A relay's normally closed pin stands far from its terminal, and this part joins the two, carrying 6 A at 250 V. With a point on the wire's axis, 0.4 mm outside its mouth, as datum (X inward, Y up), the 0.5 mm thick pin is at X 40.2, from Y 51.4 down to 47.9. A 2.4 mm wide spring leaf, fixed to this part below the pin, presses it from the mouth's side. The wire runs 45° down and inward through a 2.8 mm throat that ends 9.75 mm along. It must land on a floor 1.05 mm below its axis and stop at 17.5 mm. Its clamp spring presses with 13 N and needs a hold 3.4 mm above the axis, 16 mm along. The room is 5.6 mm deep, with wire and pin centred 3.15 mm from its inner wall. Make 300,000 a year.

Length is the main concern, since resistance and heat grow with it. From the clamp the bar climbs at 30° and then turns upright beside the pin, about 73 mm from the C to the pin. A level run followed by an upright would be about 12 mm longer.

Brass C260 strip, 0.8 mm thick, is stamped, bent and tinned. Most of the bar is 5.4 mm wide: 0.062 x 0.073 / 4.32 = 1.05 mΩ, or 0.04 W at 6 A. Beside the pin it narrows to 2.4 mm, centred on the pin, at 3.1 A/mm². These last 5 mm add 0.09 mΩ, and the heat stays at 0.04 W.

The clamp end is a C. Wire and spring push its floor and roof apart, so the force stays in the brass. The front of the floor is turned down in a short stub. The throat's lower edge lies 0.35 mm below the floor, and the rounded bend lifts the strands over that step.

The upper tip leans 0.3 mm away from the pin as a lead-in.

The part in build123d (millimetres):

```python
"""Normally closed conductor.

X runs inward and Y up, as in the brief, but the brief's datum lies at X -39.48, Y 18.82.
Z runs across the strip, with the room's inner wall at Z 0.6.
"""

import math
from build123d import *

HALF = 7  # half the relay base's width
BAY_X0 = -11.2
BAY_X1 = 18.2
FLOOR = 70.2
ROW = 3.75
PIN_PITCH = 5
PIN_NO = -9.3
PIN_COM, PIN_NC = PIN_NO + PIN_PITCH, PIN_NO + 2 * PIN_PITCH
TIER_MID, TIER_REACH, TIER_TOP, TIER_STEP, TIER_PITCH = 4.2, 29.2, 63.5, 7.1, 20.5
COM, NO, NC, A2, A1 = TIERS = [Location((TIER_MID + side * (TIER_REACH + k * TIER_STEP), TIER_TOP - k * TIER_PITCH), (0, 90 + 90 * side, 0))
                               for side, k in ((-1, 0), (-1, 1), (-1, 2), (1, 0), (1, 1))]
BRIDGED = [COM, NO, A2, A1]
CLAMP = Location((0, -3.4), -45)
STRIP_T, STRIP_R, STRIP_IN, STRIP_OUT = 0.8, 0.8, 0.65, 6.05
FACE_Y, WIRE_STOP, ROOF_Y, HEEL_X = -1.85, 17.9, 3.4, 15.85
CAGE = [(17.5, -4.5), (16.45, -5.55), (10.5, -5.55), (10.5, FACE_Y), (WIRE_STOP, FACE_Y), (WIRE_STOP, ROOF_Y)]  # this part takes the stub's X from the third point, then contact face and wire stop
LEAF_ZONE, LEAF_IN, LEAF_OUT, CAGE_ZONE, CAGE_OUT = (9, -7, 19, -3.9), 1.7, 4, (9, -7, 19, 1.3), 5.3  # the stub's tip is 2.3 wide and keeps 3 from the base's side face; the floor is 4.65 wide
COM_BAR, NO_BAR, NC_BAR = [pin + STRIP_T / 2 + 0.2 for pin in (PIN_COM, PIN_NO, PIN_NC)]  # each lies beside its pin
NC_RISE = 30
STUB_Y = -4.7
SOCKET_ZONE, SOCKET_W, SOCKET_LIP = (BAY_X0, 62.1, BAY_X1, FLOOR), 2.4, [(0, 68), (0.3, 69)]  # narrowed to the pin's row
SOCKET = [(SOCKET_ZONE, 0, ROW - SOCKET_W / 2), (SOCKET_ZONE, ROW + SOCKET_W / 2, HALF)]


def at(frame, points):
    """Points of a tier (one terminal's frame) or clamp in the side view."""
    return [tuple((frame * Pos(p)).position)[:2] for p in points]


def box(x0, y0, x1, y1):
    return [(x0, y0), (x1, y0), (x1, y1), (x0, y1)]


def band(path, width, radius=STRIP_R + STRIP_T / 2):
    """The section of a bent strip, or of a rib, along its middle line."""
    with BuildSketch() as section:
        with BuildLine():
            FilletPolyline(*path, radius=radius) if len(path) > 2 else Line(*path)
        trace(line_width=width)
    return section.sketch


def prism(points, z0, z1):
    with BuildPart() as block:
        with BuildSketch(Plane.XY.offset(z0)):
            Polygon(*points)
        extrude(amount=z1 - z0)
    return block.part


def heel(heading):
    """The corner at which a conductor leaves its roof, to run on at this angle in the side view."""
    return HEEL_X - (STRIP_R + STRIP_T / 2) * math.tan(math.radians(135 - heading) / 2), ROOF_Y


def load_path(tier, heading, *upward):
    """Round the clamp, along the heading to the first upright, and up to the pin; this part starts with the stub."""
    path = at(tier * CLAMP, [*(CAGE if tier in BRIDGED else [(CAGE[2][0], STUB_Y), *CAGE[3:]]), heel(heading)])
    (x, y), lane = path[-1], upward[0][0]
    return [*path, (lane, y + (lane - x) * math.tan(math.radians(heading))), *upward]


NC_PATH = load_path(NC, NC_RISE, *at(Pos(NC_BAR), SOCKET_LIP))


def conductor(path, frame, *trims):
    """A bar that is narrowed at its clamp's floor and stub, and wherever `trims` say."""
    with BuildPart() as bar:
        extrude(Pos(Z=STRIP_IN) * band(path, STRIP_T), amount=STRIP_OUT - STRIP_IN)
        for zone, z0, z1 in ((CAGE_ZONE, CAGE_OUT, HALF), (LEAF_ZONE, LEAF_OUT, HALF), (LEAF_ZONE, 0, LEAF_IN)):
            add(prism(at(frame, box(*zone)), z0, z1), mode=Mode.SUBTRACT)
        for zone, z0, z1 in trims:
            add(prism(box(*zone), z0, z1), mode=Mode.SUBTRACT)
    return bar.part


result = conductor(NC_PATH, NC * CLAMP, *SOCKET)
```
